Technicians move a driverless truck with a wired hand control, which is parked upright on the side of its mast. A clip elsewhere holds the top; this piece carries the foot.

- It sits on a flat upright face, at one M5 thread.
- The control's foot is 16 mm deep, about 50 mm wide, and stands 10 mm below the screw's axis.
- The control weighs 0.5 kg, but people lean on it: allow 100 N at the outer edge.
- It sticks out at hip height in an aisle, so it must have no sharp corners.
- Indoors; 300 a year.

A small folded angle is all it takes: 2 mm S355, laser-cut and bent once. The shelf is 40 mm wide and reaches 22 mm from the face it sits on. Behind it the upright leg takes 2 mm, and the button head of the M5 screw, just above the shelf, another 2.75 mm. That leaves 17.25 mm for the 16 mm foot. A reach of 20 mm would leave only 15.25 mm, and the foot would hang 0.75 mm over the edge.

The upright leg is 22 mm high with a 5.5 mm hole, and the shelf's top lies 10 mm below that hole, as asked. The hole is also the weakest place. 100 N at the edge makes 2.1 N m there, and the remaining 34.5 mm of width sees about 91 MPa, far from yielding.

The two outer corners of the shelf are rounded by 5 mm. So are the two upper corners of the leg: they stand 2 mm proud of the face, and would be sharp if left square.

The part in build123d (millimetres):

```python
"""Pendant rest. The hand control stands on it; the origin is its screw."""

from build123d import *

UP = (0, 0, 1)
RIGHT = (0, 1, 0)
CLEAR = {3: 3.4, 4: 4.5, 5: 5.5, 6: 6.6, 8: 9, 10: 11}  # clearance holes
CLASP_T = 2


def outline(points, grow=0.0):
    """A polygon; a third number rounds that corner."""
    with BuildSketch() as sketch:
        Polygon(*[p[:2] for p in points], align=None)
        for x, y, r in (p for p in points if len(p) == 3):
            fillet(sketch.vertices().sort_by_distance((x, y))[0], r)
        if grow:
            offset(amount=grow, kind=Kind.INTERSECTION)
    return sketch.sketch


def folded(points, thickness):
    """The section of a sheet that lies to the left of a line; a third number is the inside radius of a bend."""
    at = [Vector(*p[:2]) for p in points]
    run = [(b - a).normalized() for a, b in zip(at, at[1:])]
    near, far = [], []
    for point, p, a, b in zip(points, at, [run[0], *run], [*run, run[-1]]):
        q = p + Vector(-a.Y - b.Y, a.X + b.X) * (thickness / (1 + a.dot(b)))
        outside = thickness * (a.cross(b).Z > 0)
        near.append((p.X, p.Y, *[r + outside for r in point[2:]]))
        far.append((q.X, q.Y, *[r + thickness - outside for r in point[2:]]))
    return outline(near + far[::-1])


def peg(d, length, at=(0, 0, 0), way=UP, mode=Mode.ADD):
    with Locations(aim(at, way)):
        Cylinder(d / 2, length, align=(Align.CENTER, Align.CENTER, Align.MIN), mode=mode)


def bore(d, length, at=(0, 0, 0), way=UP):
    peg(d, length, at, way, Mode.SUBTRACT)


def aim(at, way):
    """Places a piece with its z axis along way."""
    return Location(Plane(at, x_dir=(0, 1, 0) if abs(Vector(way).X) > 0.9 else (1, 0, 0), z_dir=way))


with BuildPart() as rest:
    extrude(Plane.YZ * folded([(0, 10), (0, -12, CLASP_T), (22, -12)], CLASP_T), 20, both=True)  # the foot stands in front of the screw's head
    fillet(rest.edges().filter_by(Axis.Z).group_by(Axis.Y)[-1], 5)
    fillet(rest.edges().filter_by(Axis.Y).group_by(Axis.Z)[-1], 5)  # the leg's upper corners
    bore(CLEAR[5], CLASP_T, way=RIGHT)

result = rest.part
```
